- Needed: 4,000 a year, for a hand punch used on damp leather.
- This lever has a handle below, a tongue at the pivot and the jaw that holds the punch above.
- Origin at the pivot; x to the nose, z up, jaws shut.
- It passes through a housing 8.5 mm wide, z = ±6.7, with a 3.5 mm slot; the housing can be spread while soft. Pivot pin: 3.97 mm.
- At 16° open it must land on the slot's rear end, an 18 mm radius about (6, 12.8) in the housing's frame. Below that end the slot runs out through the housing's rear; its roof is at z = 2.5, and behind x = −9.6 falls to 0.5 at x = −17.9.
- Punch at x = 45.5: 3.17 mm shank; head 4.2 mm across, 0.8 mm high, top at z = 8.4. An M5 × 0.5 plug, 3.2 mm long, sits above it, flush.
- A return strip's 2 mm tip pushes up at z = 8.5, sliding from x = 39 to 41.5.
- Loads: 300 N at x = −85; 560 N up at the punch.

Bending decides this lever. I forge it in 420 stainless, mill the head and harden it to 46 HRC, for a yield near 1,250 MPa. The handle's root works hardest: near x = −23 it is about 5.1 mm deep, square to its slope, with a section modulus of some 25 mm³, so 300 × 62 = 18,600 N mm gives about 740 MPa.

The tongue is 3.46 mm thick, 0.04 mm less than the slot. At its neck it is about 8.5 mm deep: 300 × 75 = 22,500 N mm over 3.46 × 8.5² / 6 gives 540 MPa. Its shoulders have 1 mm root radii, so the change to the full 8.5 mm width isn't a sharp notch. The heel's face is placed from the slot's end turned back by 16°, so the two meet at full opening.

Under the jaw, a 5 mm groove guides the strip's tip and ends at x = 42.1, beyond its travel. It leaves 3.1 mm of steel above, and about 600 MPa at its rear end.

The punch drops in from the top. A 3.2 mm bore pilots its shank, and a step at z = 7.6 carries the head, with the tapped hole above. Only 0.8 mm of jaw remains below the step, but thrust goes up into the plug.

The model, in CadQuery:

```python
"""Inner member. Lower handle, tongue and upper jaw."""

import cadquery as cq
from math import cos, radians, sin, sqrt, tan

OPEN = 16                      # swing of the jaws, from shut to the stop
REACH = 45.5                   # pivot to punch
WIDTH = 8.5                    # over the housing and the jaws
BOX = 6.7                      # half the height of the housing
EDGE = 0.3                     # the heads' polished edges are chamfers
NOSE_BULGE, NOSE_R = 1.7, 2
SLOT = 3.5
TONGUE = SLOT - 0.04           # the housing's cheeks are pressed shut on the tongue, and the joint is lapped free
SAW_D = 36
UPPER_CUT = (6, 12.8)
PIVOT_HOLE = 4
CROTCH, KNEE, RISE = -17.2, -42, tan(radians(30))


def on_flat(x, radius=0):
    """The corner at x on the rising part of the handle's flat inner face."""
    return x, (CROTCH - x) * RISE, radius


INSIDE = [on_flat(CROTCH, 6), on_flat(KNEE, 12), (-101, 17.8, 10), (-113, 13, 0)]
SECTIONS = [(-22, 6.1, 8.6, 8.3), (-27, 8.2, 11.6, 9.1), (-32, 10.2, 14.7, 9.9), (-37, 12.4, 17.5, 10.8),
            (-42, 14.7, 19.4, 11.6), (-47, 15.4, 20.1, 12), (-54, 15.8, 20.5, 12.4), (-64, 16.3, 21, 12.6), (-76, 17, 21.6, 12.8),
            (-87, 17.6, 22.1, 12.6), (-95, 18, 21.9, 12.2), (-100, 18.1, 21.4, 11.6), (-104, 17.2, 20.1, 10.2),
            (-107, 16, 18.4, 8.2), (-109, 15.2, 17, 6), (-110.4, 14.6, 15.8, 3.4), (-111, 14.4, 15, 1.2)]
BELLY = 2.2                    # forged underside, which the flat cuts away
OVAL = 0.55                    # fullness of the dome; it fills out to blend into the square head
BLEND = [(-17.5, 3.6, 8.2, 1.15), (-19.5, 4.8, 8.2, 0.8)]   # sections there (x, z of the widest line, width, fullness)
ROOT_X, BACK_X = -21.5, -17.9  # the head's slanted rear end
BROW, UPPER_NOSE = 11.6, 49.4                  # top and end of the upper jaw
PALATE = [(20.2, 6.2, 6), (UPPER_NOSE, 6.9, 0)]   # its underside
TRACK_W, TRACK_Z, TRACK = 5, 8.5, (23, 39.6)   # groove there for the return strip: width, floor, centres of its ends
WRIST, NECK_X, NECK_Z, KEEL = -19.5, -13.5, 1.2, 7.7   # top of the tongue's neck, clear of the slot's end; depth of its underside
HEEL_R, HEEL_Z = 2.8, 4.8      # hollow under the tongue's heel, and the foot of its face


def heel():
    """The heel's corners; with the jaws open its face lies on the rear end of the housing's slot."""
    x, y = UPPER_CUT
    swing = radians(-OPEN)
    saw_x, saw_z = x * cos(swing) - y * sin(swing), x * sin(swing) + y * cos(swing)
    top, foot = (saw_x - sqrt(SAW_D ** 2 / 4 - (saw_z - z) ** 2) for z in (BOX, HEEL_Z))
    return [(top, BOX, 0), (top + (foot - top) * (BOX - NECK_Z) / (BOX - HEEL_Z), NECK_Z, HEEL_R)]


INNER = [(ROOT_X, -on_flat(ROOT_X)[1], 0), (BACK_X, -KEEL, 0), (0.5, -BOX, 8), (17.3, 0.6, 1), *PALATE, (UPPER_NOSE, BROW, 0),
         (15.7, BROW, 1), (11.3, BOX, 3.5), *heel(), (NECK_X, NECK_Z, 4), (WRIST, (WRIST - CROTCH) * RISE, 0)]
SHOULDER_LEAN, SHOULDERS, SHOULDER_R = 39, (-14.5, 13.5), 1
PLUG_THREAD = 5
PLUG_PITCH = 0.5
PLUG_L = 3.2
PIN_HEAD = 0.8
PIN_HOLE = 3.2
SOCKET = PLUG_L + PIN_HEAD
PLUG_TAPPED = SOCKET - 1.5 * PLUG_PITCH


def plate(corners, width):
    """A plate, centred on the XZ plane, through corners (x, z, radius); the first corner is sharp."""
    face = cq.Workplane("XZ", origin=(0, width / 2, 0)).moveTo(*corners[0][:2])
    for before, (x, z, radius), after in zip(corners, corners[1:], corners[2:] + corners[:1]):
        if radius == 0:
            face = face.lineTo(x, z)
            continue
        corner = cq.Vector(x, z)
        back = (cq.Vector(*before[:2]) - corner).normalized()
        ahead = (cq.Vector(*after[:2]) - corner).normalized()
        setback = radius / tan(back.getAngle(ahead) / 2)
        start, end = corner + back * setback, corner + ahead * setback
        face = face.lineTo(start.x, start.y).tangentArcPoint((end.x, end.y), relative=False)
    return face.close().extrude(width)


def forged_handle(back):
    """The handle, domed on both sides, for a head whose back stands at z = back; drawn above, and turned over in the result."""
    rows = [(x, widest, max(back - 0.1, widest + 2.3), width, full) for x, widest, width, full in BLEND]
    wires = []
    for x, widest, crown, width, full in rows + [(*row, OVAL) for row in SECTIONS]:
        belly = BELLY + 1.5 * max(0, widest - on_flat(x)[1])
        y, shoulder = width / 2, widest + full * (crown - widest)
        section = (
            cq.Workplane("YZ", origin=(x, 0, 0))
            .bezier([(y, widest), (y, shoulder), (full * y, crown), (0, crown)])
            .bezier([(0, crown), (-full * y, crown), (-y, shoulder), (-y, widest)])
            .ellipseArc(y, belly, 180, 360)
            .wire()
        )
        wires.append(section.val())
    return cq.Workplane(obj=cq.Solid.makeLoft(wires))


def flat_handle(back):
    """The handle, still drawn above, with its flat inner face; it ends just inside the head."""
    inside = [(CROTCH, back, 0), on_flat(ROOT_X + 1), *INSIDE[1:], (INSIDE[-1][0], -BOX, 0), (CROTCH, -BOX, 0)]
    return forged_handle(back).cut(plate(inside, 2 * WIDTH))


def nose_plan(nose):
    """A jaw's end from above: a bow with rounded corners."""
    return (
        cq.Workplane("XY", origin=(0, 0, -2 * BROW))
        .moveTo(nose - NOSE_BULGE, -WIDTH / 2)
        .threePointArc((nose, 0), (nose - NOSE_BULGE, WIDTH / 2))
        .lineTo(-REACH, WIDTH / 2)
        .lineTo(-REACH, -WIDTH / 2)
        .close()
        .extrude(4 * BROW)
        .edges("|Z").edges(">X")
        .fillet(NOSE_R)
    )


def head(corners, nose):
    """A flat-sided head with broken edges and a rounded nose."""
    return (
        plate([(x + NOSE_R * (x == nose), z, r) for x, z, r in corners], WIDTH)
        .faces("|Y").edges()
        .chamfer(EDGE)
        .intersect(nose_plan(nose))
    )


shoulders = (
    cq.Workplane("XY")
    .center(sum(SHOULDERS) / 2, 0)
    .rarray(1, TONGUE + WIDTH, 1, 2)
    .box(SHOULDERS[1] - SHOULDERS[0], WIDTH, 4 * BOX)
    .edges("|Z")
    .fillet(SHOULDER_R)
    .rotate((0, 0, 0), (0, 1, 0), -SHOULDER_LEAN)
)
track = (
    cq.Workplane("XY")
    .center(sum(TRACK) / 2, 0)
    .slot2D(TRACK[1] - TRACK[0] + TRACK_W, TRACK_W)
    .extrude(TRACK_Z)
)
pivot = cq.Workplane("XZ").circle(PIVOT_HOLE / 2).extrude(WIDTH, both=True)

result = (
    head(INNER, UPPER_NOSE)
    .union(flat_handle(KEEL).rotate((0, 0, 0), (1, 0, 0), 180))
    .cut(shoulders)
    .cut(track)
    .cut(pivot)
    .copyWorkplane(cq.Workplane("XY", origin=(0, 0, BROW)))
    .pushPoints([(REACH, 0)])
    .cboreHole(PIN_HOLE, PLUG_THREAD - PLUG_PITCH, SOCKET, BOX)
    .pushPoints([(REACH, 0)])
    .hole(PLUG_THREAD, PLUG_TAPPED)
)
```
